Three motor controllers in a battery truck need a common mounting that carries their heat into the painted steel bulkhead behind. From the lower left bulkhead thread as origin, the four M8 threads are at (0, 0), (0, 95), (408, 0) and (408, 95) mm. Two 350 A controllers, 180 x 130 mm and 1.9 kg each, are centred at (88, 177) and (288, 177), with M6 holes at ±82 and ±55 mm. A 50 A unit of 140 x 90 mm is centred at (323, 43), with M6 holes at ±62 mm on its middle line. Neighbouring parts leave room from -27 to 426 mm across and from -25 to 260 mm up. There is no fan. The space is dry and closed, and 150 trucks are built a year.

Heat comes in bursts when the motors start, so the plate should spread it quickly over a large area of bulkhead. Aluminium 6061-T6 conducts about three times as well as structural steel, and it stays bare, because paint would insulate the faces a little.

I make it 437 by 265, nearly all the room there is, so that every controller base lies fully on metal. At 6.35 thick it takes M6 threads about one diameter deep, which is enough for units of 2 kg. The controllers then bolt on from the front, with no nuts behind.

The outline is laser-cut with corner radii of 8, and the ten M6 holes are tapped. The five fixing holes are 9, for M8. They lie beside, below and between the controllers, so the plate can be unscrewed with all three still on it and tested on a bench.

The fifth hole is at (188, 177), in the 20 mm between the two large controllers, where the 13 mm head of an M8 socket screw has room. The brief's four threads all lie below those two, and with them alone nothing would press the plate to the bulkhead behind them. A welded bulkhead is easily 0.3 mm out of flat, and that much air passes only 2 W per degree behind each base. I ask the bulkhead's designer for a fifth M8 thread at (188, 177), like the other four. Thermal paste goes behind the plate and under the controllers, and fills what the screws don't close: at 1 W/mK, 0.3 mm of it passes 78 W per degree behind each base. It has to be renewed whenever the plate or a controller comes off. The bulkhead's paint can stay: 0.1 mm of it passes over 40 W per degree behind each base.

The model, in CadQuery:

```python
"""Heat plate, in the truck's axes: x to the right and z up, with its back on y = 0 and the controllers toward -y.
The brief's origin, the lower left thread, is at x = -338, z = 585."""

import cadquery as cq

T6 = 6.35
CLEARANCE = {3: 3.4, 4: 4.5, 5: 5.5, 6: 6.6, 8: 9, 10: 11, 12: 13.5, 16: 17.5}
SIDES = (1, -1)
HEAT_PLATE = (-352, 85, 570, 835)
HEAT_HOLES = [(x, z) for x in (-338, 70) for z in (585, 680)] + [(-150, 762)]  # the last presses the plate home between the large controllers; paste fills the joint
CONTROLLER = (180, 130, 70)
STEER_CONTROLLER = (140, 90, 48)
CONTROLLER_ATS = [(-250, 762), (-50, 762)]
STEER_CONTROLLER_AT = (-15, 628)


def holes(points, d):
    return cq.Workplane("XZ").pushPoints(points).circle(d / 2).extrude(T6)


def corners(size, count=4):
    """The fixing holes of a cased unit."""
    return [(sx * (size[0] / 2 - 8), sy * (size[1] / 2 - 10) * (count > 2)) for sx in SIDES for sy in SIDES[:count // 2]]


def shifted(points, at):
    return [(x + at[0], y + at[1]) for x, y in points]


x0, x1, z0, z1 = HEAT_PLATE
result = (
    cq.Workplane("XZ")
    .moveTo((x0 + x1) / 2, (z0 + z1) / 2)
    .rect(x1 - x0, z1 - z0)
    .extrude(T6)
    .edges("|Y")
    .fillet(8)
    .cut(holes(HEAT_HOLES, CLEARANCE[8]))
    .cut(holes([*(q for at in CONTROLLER_ATS for q in shifted(corners(CONTROLLER), at)), *shifted(corners(STEER_CONTROLLER, 2), STEER_CONTROLLER_AT)], 6))
)
```
